Floor and sides of the electronics box at the front of a row-spanning cleaning robot; two of its carrying handles hang on it. Heights are from the floor's underside, lengths from the robot's front face.

- Handles, one each side: M5 screws at 18 and 118 mm, 14 mm up. Either can be pulled up with 300 N, 33 mm outside the wall.
- Cover: slips over the sides, 351 mm between its inner faces; M4 screws at 22 and 124 mm, 69 mm up. Its seal rests on the side walls 90 mm up.
- Front plate: 1.5 mm thick, at 0, with an aluminium wall inside the box right behind it. Rear bulkhead: aluminium, at 136 mm.
- Circuit board: six supports at 18 and 94 mm, each at -74, 20 and 74 mm from the middle.
- Drain plug M12: at 20 mm, 145 mm from the middle.
- Dust, rain, sun; screws that pass the walls or floor are set in sealant; 300 a year.

The handles decide the sheet. A pull of 300 N at 33 mm puts 9.9 N m into the side wall. Spread over the full 134.5 mm length, that is 49 MPa in 3 mm sheet and 110 MPa in 2 mm. Since the stress gathers round the screws, I take 3 mm 5052.

A single U, laser-cut and bent twice, makes floor and walls without a seam at the loaded corners. It is 90 mm high, so its edges meet the seal, and 351 mm wide outside, the same as the cover inside. That leaves no gap, and paint on both takes another 0.3 mm or so. But the cover's sides are 1.5 mm aluminium, free at the bottom: 57 mm high and 142 mm long under a 306 mm top, each springs out 0.5 mm under 2.5 N, so the cover still goes on by hand. It ends flush against the bulkhead for welding.

The handle holes' centres lie only 7 mm above the end of the bend. Cut in the flat they would be pulled out of shape, so they are drilled after bending. Cover screws get pressed-in nuts and the board gets pressed-in standoffs; a 12.3 mm hole takes the drain.

The part in CadQuery (millimetres):

```python
"""Nose tub.

x runs from the middle, y from the robot's front face, and z from the glass that it cleans: the floor's underside is at z = 198.
"""

import cadquery as cq

SIDES = (-1, 1)
SKIN = 1.5
BRACKET = 3
THICK_R = 4
CLEAR = {3: 3.4, 4: 4.5, 5: 5.5, 6: 6.6, 8: 9}
CLINCH = {4: (5.4, 7.9, 2), 5: (6.4, 8.7, 2)}  # hole, body, height
STANDOFF_D = 4.2
EDGE_BREAK = 0.3  # cut edges that a hand meets are brushed to this, on pieces too large to tumble
HALF = 177
SEAM_Y = 142
FLOOR_Z = 198
SKIRT_TOP = 288
TUB = HALF - SKIN
BULKHEAD_Y = SEAM_Y - 6
NOSE_SCREWS, NOSE_SCREW_Z = (22, 124), 267
VENT_X = 145
VENT_YS = (20, 485)
VENT_D = 12
HANDLE_PITCH = 100
HANDLE_Y, HANDLE_Z = 68, 212
STEM_PLAY = 0.3
BOARD_Y = 56
BOARD_HOLES = [(x, s * 38) for x in (-74, 20, 74) for s in SIDES]


def trough(half, floor, r):
    """A block from the skin to the bulkhead, with its two long lower edges rounded."""
    return (
        cq.Workplane("XY", origin=(0, SKIN, floor))
        .box(2 * half, BULKHEAD_Y - SKIN, SKIRT_TOP - floor, centered=(True, False, False))
        .edges("|Y and <Z")
        .fillet(r)
    )


def break_edges(sheet, t):
    """Both rims of every cut face; the lines where a bend begins and the short edges across the sheet stay."""
    return (
        sheet.edges("<Y or >Y or (|Y and >Z)")
        .filter(lambda edge: abs(edge.Length() - t) > 0.01)
        .chamfer(EDGE_BREAK)
    )


brushed = True

tub = trough(TUB, FLOOR_Z, THICK_R + BRACKET).cut(trough(TUB - BRACKET, FLOOR_Z + BRACKET, THICK_R))
if brushed:
    tub = break_edges(tub, BRACKET)

# Side holes run through both walls
tub = (
    tub.copyWorkplane(cq.Workplane("YZ", origin=(TUB, 0, 0)))
    .pushPoints([(y, NOSE_SCREW_Z) for y in NOSE_SCREWS])
    .hole(CLINCH[4][0])
    .pushPoints([(HANDLE_Y + s * HANDLE_PITCH / 2, HANDLE_Z) for s in SIDES])
    .hole(CLEAR[5])
)

# Floor holes
tub = (
    tub.copyWorkplane(cq.Workplane("XY", origin=(0, 0, FLOOR_Z + BRACKET)))
    .pushPoints([(x, BOARD_Y + y) for x, y in BOARD_HOLES])
    .hole(STANDOFF_D)
    .pushPoints([(VENT_X, VENT_YS[0])])
    .hole(VENT_D + STEM_PLAY)
)

result = tub
```
